A press's lever shaft must not slide out of its frame, and this part holds it at the end away from the lever.
- Shaft end: 21.94 mm across, standing 19 mm out of a flat boss face 44 mm across. A keyway, 6 mm wide and 17 mm long, has its floor 7.5 mm from the axis.
- Held by an M6 x 10 set screw that bears on that floor. Nothing may stick out to catch a sleeve.
- Turns with the shaft and rubs on the boss under a sideways tug on the lever, say 200 N.
- End float is set at assembly, so the part must come on and off with a hex key.
- Stands in the open in an oily workshop, and 3,000 are needed a year.

The tug is small, so strength decides little here; quick turning and a clean thread do. I take free-cutting steel 11SMnPb30, turned from bar, cross-drilled, tapped and zinc plated.

The screw sets the outside diameter. Its tip stands 7.5 mm from the axis and it is 10 mm long, so its outer end lies at 17.5 mm: a collar 35 mm across hides it flush. The bore is 22 mm, which slips over the shaft with 0.06 mm of play. At 19 mm long the collar covers the whole shaft end, and the screw sits at mid-length, over the keyway. Because the screw stands in the keyway, the collar cannot creep round the shaft. The edges at both ends have 1 mm chamfers, which help it onto the shaft and leave no sharp rim.

The part in FreeCAD (millimetres):

```python
"""Collar."""

import FreeCAD as App
import Part
from FreeCAD import Vector

M6 = 6
CHAMFER = 1
SMALL_BORE = 22
COLLAR_D = 35
COLLAR_L = 19

collar = Part.makeCylinder(COLLAR_D / 2, COLLAR_L)
collar = collar.cut(Part.makeCylinder(SMALL_BORE / 2, COLLAR_L))
collar = collar.makeChamfer(
    CHAMFER, [e for e in collar.Edges if isinstance(e.Curve, Part.Circle)]
)

# Radial screw hole, from the axis out through the +X side
screw_hole = Part.makeCylinder(
    M6 / 2, COLLAR_D, Vector(0, 0, COLLAR_L / 2), Vector(1, 0, 0)
)
collar = collar.cut(screw_hole)

result = collar
Part.show(result)
```
